An actuator's gearbox and electronics need a lid that keeps out wash-down to IP66 and acid fumes, and comes off to reach the switches. Heights are from the case's underside, x and y from the output axis. The base's rim lies at 19. It is 100.3 x 70.6 mm outside, centred at x = 23.85. A 1.78 mm sealing cord lies in its groove, which spans 1.0 to 3.5 mm in from the edge and passes inboard of the screws. The base has 8-32 threads at x = -21.5 and 69.2, y = ±30.5, free for 9 mm down. Inside, the gearbox's top plate reaches 41.6. The control board's front face is at y = -25.6 and its top at 40.5; leave 4 mm before it for components. The lid's top must stay below 61. Build rate is 2,000 a year, and tooling has to pay back within 6,000 units.

A deep lid with thin walls suits pressure die casting, and 6,000 units carry the die. It is A380, faced at the rim for the seal, drilled and powder coated against the fumes.

The rim is 3.8 mm wide, so it covers the groove to its inner edge with 0.3 mm to spare. Outside walls have 1.2° of draft and the room inside 2°. The roof is 2.5 mm thick with its underside at 42.5, 0.9 mm above the gearbox, which puts the top at 45.

The four corners stop lower, at 38. A 25.4 mm screw on a 1.2 mm washer then reaches 38 + 1.2 - 25.4 = 13.8, or 5.2 mm into the base's thread, and its head ends 1.6 mm below the top. The cut corners leave about 0.9 mm beside the washer, and 2.4 mm of wall between the recess and the room.

The 4.5 mm screw holes lie outside the cord, so nothing has to seal under the heads.

The model, in build123d:

```python
"""Cover."""

from math import cos, pi, radians, tan
from build123d import *

UNC_CLEAR = 4.5
CASE_L, CASE_W, CASE_H, CASE_R, CASE_END = 101.1, 71.4, 45, 5.2, -26.7
CASE_X = CASE_END + CASE_L / 2
BASE_H, STEP_Z, RECESS, BEVEL, SEAM = 19, 38, 15, 2, 0.4
DRAFT = 1.2
STOCK = 0.5
ROOF_T = 2.5
LEAD_L = 8.5
CORNERS = [(CASE_X + i * 90.7 / 2, j * 61 / 2) for i in (-1, 1) for j in (-1, 1)]  # 8-32 mounting pattern
GROOVE_W = 2.5
LAND = 1


def slope(length, angle):
    return length * tan(radians(angle))


def turned(*points, axis=Axis.Z):
    """A round piece from its half section, given as (radius, place along the axis)."""
    with BuildPart() as part:
        with BuildSketch(Plane.XZ):
            Polygon(*(points if axis == Axis.Z else [p[::-1] for p in points]), align=None)
        revolve(axis=axis)
    return part.part


def holes(plane, places, d, depth, point=False):
    """Holes into a face of the piece that is being built; with a point, they end as a drill leaves them."""
    tip = slope(d / 2, 31) if point else 0
    hole = turned((0, 0), (d / 2, 0), (d / 2, -depth), (0, -depth - tip))
    add([plane.location * Pos(*place) * hole for place in places], mode=Mode.SUBTRACT)


def core_pin(place, low, high, d_low, d_high):
    return Pos(*place) * turned((0, low), (d_low / 2, low), (d_high / 2, high), (0, high))


def case_outline(z):
    inset = slope(z, DRAFT)
    return Pos(CASE_X, 0) * RectangleRounded(CASE_L - 2 * inset, CASE_W - 2 * inset, CASE_R - inset, mode=Mode.PRIVATE)


def seal_line(out=0):
    """The middle of the seal groove, which passes inboard of the screws, or a line beside it."""
    inset = slope(BASE_H, DRAFT) + LAND + GROOVE_W / 2 - out
    with BuildSketch() as line:
        with Locations((CASE_X, 0)):
            Rectangle(CASE_L - 2 * inset, CASE_W - 2 * inset)
        chamfer(line.vertices(), 11.5 + 2 * out * tan(pi / 8) * cos(pi / 4))
        fillet(line.vertices(), 7 + out)
    return line.sketch


def cover_cores():
    """What the lower die forms: the room inside, and cored holes for the screws."""
    with BuildPart() as room:
        with BuildSketch(Plane.XY.offset(BASE_H - STOCK)):
            add(seal_line(-GROOVE_W / 2 - 0.3))
        extrude(amount=CASE_H - ROOF_T - BASE_H + STOCK, taper=2)
        fillet(room.edges().group_by(Axis.Z)[-1], 1)
    return [room.part, *[core_pin(place, BASE_H - STOCK, BASE_H - STOCK + LEAD_L, 4, 3.3) for place in CORNERS]]


def cover_casting():
    low, inset = BASE_H - STOCK, slope(STEP_Z, DRAFT)
    with BuildPart() as casting:
        with BuildSketch(Plane.XY.offset(low)):
            add(case_outline(low))
        extrude(amount=STEP_Z - low, taper=DRAFT)
        with BuildSketch(Plane.XY.offset(STEP_Z)) as crown:  # the corners stay low, for the screw heads
            with Locations((CASE_X, 0)):
                Rectangle(CASE_L - 2 * inset, CASE_W - 2 * inset)
            chamfer(crown.vertices(), RECESS)
        extrude(amount=CASE_H - STEP_Z, taper=DRAFT)
        chamfer(casting.edges().group_by(Axis.Z)[-1], BEVEL)
        add([*cover_cores(), *[core_pin(place, STEP_Z - LEAD_L, STEP_Z, 3.3, 4) for place in CORNERS]], mode=Mode.SUBTRACT)
    return casting.part


with BuildPart() as cover:
    add(cover_casting())
    split(bisect_by=Plane.XY.offset(BASE_H))
    chamfer(cover.faces().sort_by(Axis.Z)[0].outer_wire().edges(), SEAM)
    holes(Plane.XY.offset(STEP_Z), CORNERS, UNC_CLEAR, STEP_Z)

result = cover.part
```
